We need a running surface for the rollers that carry the user of an elliptical trainer. It lies on a steel rail, a 38 mm square tube with 8 mm corners, 729 mm long. The rail's top has two 3.4 mm pilot holes for 4.2 mm tapping screws, 29 and 711 mm from its rear end.

The roller is 36 mm wide and centred over the rail. Its polyurethane tyre is waisted: 64 mm across in the middle and 76 mm at the rims, on an arc of about 24 mm radius. Its point of contact travels from 132 to 599 mm from the rail's rear end, with up to about 1,550 N on it, and the track must keep it from wandering sideways. On the inner side a guide plate slides along, its face 24 mm from the rail's centreline. Sweat and dust get on the surface. Quantity: 40,000 a year.

The waisted tyre asks for a crown that fits between its rims, the same along the whole length. That is an extrusion: aluminium 6063-T6, sawn to 714 mm and drilled.

The crown has a 22 mm radius, a little less than the tyre's arc, so the roller centres itself without wedging. It is 9 mm thick over the middle of the rail and rests on it all along, so the steel takes the bending. On the outer side a skirt about 3 mm thick reaches down past the rail's mid-height and locates the track sideways. On the inner side the section stops 16 mm from the centre; a full crown would come within 2 mm of the guide plate.

Two 4.5 mm holes, 16 mm from the ends, take the screws. Their heads stand on the crown but lie about 100 mm beyond the roller's travel.

The part in CadQuery (millimetres):

```python
"""Track, as it lies on the right rail: x forward, with the rail's rear end at x = 59; y toward the inner side; z up from the rail's axis."""

import math

import cadquery as cq

SCREW_HOLE = 4.5
SQUARE = (38, 38, 2, 8)
TRACK_R, TRACK_CROWN, TRACK_X, TRACK_SKIRT, TRACK_LIP, TRACK_SCREW_X = 22, 28, (72, 786), 2, 16, (88, 770)


def track_section():
    """A half-round crown on the rail, with a skirt on its outer side."""
    centre = TRACK_CROWN - TRACK_R
    r = SQUARE[3]
    w, h = (SQUARE[0] + 0.4) / 2, SQUARE[1] / 2
    lip_inner = h - r + math.sqrt(r**2 - (TRACK_LIP - (w - r)) ** 2)
    lip_outer = centre + math.sqrt(TRACK_R**2 - TRACK_LIP**2)
    return (
        cq.Workplane("YZ", origin=(TRACK_X[0], 0, 0))
        .moveTo(-w, -TRACK_SKIRT)
        .lineTo(-w, h - r)
        .tangentArcPoint((-w + r, h), relative=False)
        .lineTo(w - r, h)
        .tangentArcPoint((TRACK_LIP, lip_inner), relative=False)
        .lineTo(TRACK_LIP, lip_outer)
        .threePointArc((0, TRACK_CROWN), (-TRACK_R, centre))
        .lineTo(-TRACK_R, -TRACK_SKIRT)
        .close()
    )


track = (
    track_section()
    .extrude(TRACK_X[1] - TRACK_X[0])
    .edges("|X and (>Y or <Z)")
    .fillet(1)
)
screw_holes = (
    cq.Workplane("XY")
    .pushPoints([(x, 0) for x in TRACK_SCREW_X])
    .circle(SCREW_HOLE / 2)
    .extrude(TRACK_CROWN + 1)
)

result = track.cut(screw_holes)
```
